On a mower's seat, a grab handle is bolted to an upright metal plate inside a plastic cover and comes out through a notch in the cover. Rain must not follow it in.

Measured on the plate from the middle of its lower edge:
- plate: 216 mm wide, 66 mm tall, upper corners rounded to 10 mm;
- handle: two 22 mm round legs, at 71 mm to either side and 25 mm up, square to the plate;
- notch: open at the bottom, up to 58 mm tall, reaching 99 mm to one side and 91 mm to the other;
- gap from plate to cover: 5.4 mm, the two being parallel;
- below: plate and cover stand on a flat metal tray. A rubber kerb 6 mm high runs along it, 2.6 mm behind the plate, and water outside the kerb drains off.

Splashing from any direction (IPX4), sun, and a handle that flexes when pulled. Two for each mower, one a side: 2,000 a year.

The gap between plate and cover has to be closed all round the notch and round both legs. One sheet of foam does both. It has the plate's own outline, so it overlaps the notch by at least 8 mm at the top and sides, and being symmetrical it fits either side of the seat. Along the bottom nothing presses it on the tray; the kerb holds back what creeps under it there.

It is 8 mm thick and is squeezed to 5.4 mm, about a third. That keeps it pressed on the cover when the moulding is a little out of true.

The two holes are 21 mm for legs of 22 mm, so the foam grips them and follows when the handle flexes. The foam must be closed-cell EPDM. Open-cell foam, squeezed by only a third, would soak up the splashes and pass them on; EPDM also stands the sun. Foam cuts cleanly on a steel-rule die, holes included, in one stroke.

The part in OpenSCAD (millimetres):

```openscad
// Handle seal. Foam between lug and seat base that shuts the notch round the handle.

$fn = 96;

SIDES = [-1, 1];  // left, right
HANDLE_D = 22;
HANDLE_H = 25;
HANDLE_SPAN = 142;
HANDLE_SEAL_T = 8;
SEAL_GRIP = 1;

HANDLE_LUG_W = 216;
HANDLE_LUG_H = 66;
HANDLE_LUG_R = 10;
HANDLE_FEET = [for (e = SIDES) [e * HANDLE_SPAN / 2, HANDLE_H]];

eps = 0.01;

module handle_lug_plan() {
    hull() {
        translate([-HANDLE_LUG_W / 2, 0])
            square([HANDLE_LUG_W, HANDLE_LUG_H - HANDLE_LUG_R]);
        for (e = SIDES)
            translate([e * (HANDLE_LUG_W / 2 - HANDLE_LUG_R), HANDLE_LUG_H - HANDLE_LUG_R])
                circle(r = HANDLE_LUG_R);
    }
}

difference() {
    linear_extrude(height = HANDLE_SEAL_T)
        handle_lug_plan();
    for (spot = HANDLE_FEET)
        translate([spot[0], spot[1], -eps])
            cylinder(d = HANDLE_D - SEAL_GRIP, h = HANDLE_SEAL_T + 2 * eps);
}
```
